This is the face of a bedside clock, 200,000 a year. A ring presses on its front and it is glued to a flat carrier behind; the gap between them is 1 mm. Measure from the hands' axis, seen from the front.

- The ring hides everything beyond a radius of 46.6 mm. The case's bore has a radius of 52.5.
- A hand pipe 7.5 mm across turns in the middle.
- The ring's locating peg, 1.6 mm across, passes through at three o'clock, radius 48.6.
- Two lamp leads, 0.9 mm each and side by side, pass at nine o'clock, radius 48.8.
- The minute hand reaches 39.5 mm and the second hand 42.
- It must show sixty minutes, with the hours marked more strongly, and take printed numerals.

A flat disc that takes print and has marks of its own suits polystyrene: I mould it in HIPS, 1 mm thick to fill the gap, and print it afterwards. The ticks come from the mould, 0.2 mm deep in the front face, so they cost no extra step. They are centred at a radius of 42.5 mm, where the second hand's tip points into them. Minute ticks are 2 x 0.5 mm and hour ticks 2.4 x 1.

At 102 mm across, the disc clears the case by 1.5 mm all round, and the ring still covers its edge. The centre hole is 8 mm, about 0.2 mm clear of the pipe on each side. The peg gets a 1.8 mm hole. For the leads I cut a notch 4.4 mm wide in from the edge, so that they can be laid in from the side. It ends at a radius of 47.5, just out of sight.

CAD program (CadQuery, mm):

```python
"""Dial, drawn as seen from behind: X points to nine o'clock, Y to twelve, and Z from the front face (Z = 0) to the back."""

import cadquery as cq

PLAY = 0.2
KEY_AT = (-48.6, 0)
KEY_D = 1.6
DIAL_R, DIAL_T = 51, 1  # moulded, so that it can carry its ticks
TICK_R, HOUR_TICK, MINUTE_TICK, TICK_DEPTH = 42.5, (2.4, 1), (2, 0.5), 0.2
HANDS = {"alarm": (-1.8, 7.4, 9.5, -90), "hour": (-3.5, 5.4, 7.8, -56), "minute": (-5.2, 3.4, 7, 60), "second": (-6.9, 3.4, 6, 215)}


def ticks(size, count):
    return cq.Workplane("XY").polarArray(TICK_R, 0, 360, count).rect(*size).extrude(TICK_DEPTH)


dial = (
    cq.Workplane("XY")
    .circle(DIAL_R)
    .circle((HANDS["alarm"][1] + 0.6) / 2)
    .pushPoints([KEY_AT])
    .circle((KEY_D + PLAY) / 2)
    .extrude(DIAL_T)
)

# for the lamp's leads
notch = (
    cq.Workplane("XY")
    .box(7, 4.4, DIAL_T, centered=(True, True, False))
    .edges("|Z")
    .fillet(1)
    .translate((DIAL_R, 0, 0))
)

result = dial.cut(notch).cut(ticks(MINUTE_TICK, 60)).cut(ticks(HOUR_TICK, 12))
```
